To damp a belt tensioner, this ring turns with the swinging arm and rubs on the flange of a fixed shaft. The flange's ground steel face is the datum; it is flat out to 32.8 mm diameter, and a 21.95 mm journal rises from it with a 0.25 mm root radius. A wave spring, 23 to 27.6 mm across, presses with 50 N from 2 mm above the face. The arm's boss begins 2.5 mm up and has three notches, 120 degrees apart, between radii of 14.3 and 16.2 mm; they narrow from 6.16 mm at 2 mm height to 5.80 mm at 9 mm, and end at 10 mm. A spring coil, 34.9 mm inside at its tightest, surrounds everything. The arm flutters constantly, so there may be no backlash. It gets to 120 C; 300,000 a year.

Constant flutter would hammer any loose drive, so the ring grips the arm. Three keys rise 7 mm into the notches. They are 5.88 mm wide at their tips, 0.08 mm more than the notches there, and each is forked by a slot 2 mm wide and 5 mm deep, so its two prongs spring together. They also centre the ring.

The material is PA6-GF30, injection moulded with one straight pull, and the keys taper for it. The ring is 2 mm thick, as the wave spring's height asks. At 32.4 mm it stays on the flat of the flange and inside the coil, and its 22.6 mm bore clears the journal by 0.3 mm.

At a friction of 0.25 and a mean radius of 13.9 mm it gives 50 × 0.25 × 13.9 = 174 N mm. The pressure is only 0.12 MPa, but wear on the steel needs a test.

The part in FreeCAD (millimetres):

```python
"""Damping ring. Rubs on the shaft's flange; its keys centre it in the arm's boss and turn it."""

import math

import FreeCAD as App
import Part
from FreeCAD import Vector

DAMPER_T = 2
DAMPER_D = 32.4
DAMPER_BORE = 22.6
KEYS = 3
KEY_AT = 14.5
KEY_W = 6
KEY_H = 7
KEY_DRAFT = 0.5
FORK_W = 2
FORK_DEPTH = 5
DRAFT = 1.5


def profile(points):
    """Closed face in the YZ plane through the given (y, z) points."""
    corners = [Vector(0, y, z) for y, z in points]
    return Part.Face(Part.makePolygon(corners + corners[:1]))


ring = Part.makeCylinder(DAMPER_D / 2, DAMPER_T).cut(
    Part.makeCylinder(DAMPER_BORE / 2, DAMPER_T)
)

# One key: a drafted collar, kept only within a drafted bar along +x
top = DAMPER_T + KEY_H
inset = KEY_H * math.tan(math.radians(KEY_DRAFT))
collar = profile([
    (KEY_AT, DAMPER_T),
    (DAMPER_D / 2, DAMPER_T),
    (DAMPER_D / 2 - inset, top),
    (KEY_AT + inset, top),
]).revolve(Vector(0, 0, 0), Vector(0, 0, 1), 360)
bar = profile([
    (-KEY_W / 2, DAMPER_T),
    (KEY_W / 2, DAMPER_T),
    (KEY_W / 2 - inset, top),
    (-KEY_W / 2 + inset, top),
]).extrude(Vector(DAMPER_D, 0, 0))

# The fork's slot narrows towards its floor
floor_w = FORK_W - 2 * FORK_DEPTH * math.tan(math.radians(DRAFT))
slot = profile([
    (-floor_w / 2, top - FORK_DEPTH),
    (floor_w / 2, top - FORK_DEPTH),
    (FORK_W / 2, top),
    (-FORK_W / 2, top),
]).extrude(Vector(DAMPER_D, 0, 0))
key = collar.common(bar).cut(slot)

keys = [
    key.rotated(Vector(0, 0, 0), Vector(0, 0, 1), i * 360 / KEYS)
    for i in range(KEYS)
]

result = ring.multiFuse(keys).removeSplitter()
Part.show(result)
```
